Inside a 110 W vehicle transmitter, the output filter has to be screened from the rest of its board, or harmonics get round it to the antenna. We need a partition along 45 mm of the filter's edge. Work from the board's face and the line through two M3 screws, which are 38 mm apart and fix the board to the chassis; their pan heads are 5.6 mm across. Bare earthed copper runs along that line, 4.5 mm wide on one side and 5.5 mm on the other. A flat metal lid is fitted afterwards, 12 mm above the board. The highest working frequency is 174 MHz. The radio is shaken on rough roads. Quantity: 10,000 a year.

An angle does this job: a foot under the two board screws and a wall that rises to the lid. It is 0.3 mild steel, bent once in a progressive die and tinned, so that the foot makes good contact with the copper.

The wall is 50 long and covers the filter's 45 with a little over at each end. It is 12 high, to meet the lid. A small gap there from tolerances does little harm, since even the fifth harmonic of 174 MHz has a wavelength of 0.34 m.

The foot reaches 4 to one side of the screws and 5.15 to the other, inside the copper strip. With the wall 5 from the screw line, the heads clear the bend by about 1.5. The 3.2 holes lie 6 from the ends.

CAD program (FreeCAD, mm):

```python
"""Filter shield."""

import math

import FreeCAD as App
import Part
from FreeCAD import Vector

SCREW_HOLE = 3.2
POST_LENGTH = 12

TIN = 0.3
R = 0.5  # inside the bend
LONG = 50
FRONT = -4
BACK = 5 + TIN / 2
HOLES = [(-19, 0), (19, 0)]

bend = R + TIN  # outside the bend


def point(y, z):
    return Vector(-LONG / 2, y, z)


def bend_middle(radius):
    d = radius * math.sqrt(0.5)
    return point(BACK - bend + d, bend - d)


outer_start = point(BACK - bend, 0)
outer_end = point(BACK, bend)
inner_start = point(BACK - TIN, bend)
inner_end = point(BACK - bend, TIN)

profile = Part.Wire([
    Part.LineSegment(point(FRONT, 0), outer_start).toShape(),
    Part.Arc(outer_start, bend_middle(bend), outer_end).toShape(),
    Part.LineSegment(outer_end, point(BACK, POST_LENGTH)).toShape(),
    Part.LineSegment(point(BACK, POST_LENGTH), point(BACK - TIN, POST_LENGTH)).toShape(),
    Part.LineSegment(point(BACK - TIN, POST_LENGTH), inner_start).toShape(),
    Part.Arc(inner_start, bend_middle(R), inner_end).toShape(),
    Part.LineSegment(inner_end, point(FRONT, TIN)).toShape(),
    Part.LineSegment(point(FRONT, TIN), point(FRONT, 0)).toShape(),
])
result = Part.Face(profile).extrude(Vector(LONG, 0, 0))

screw_holes = [Part.makeCylinder(SCREW_HOLE / 2, 1, Vector(x, y, 0)) for x, y in HOLES]
result = result.cut(screw_holes)

Part.show(result)
```
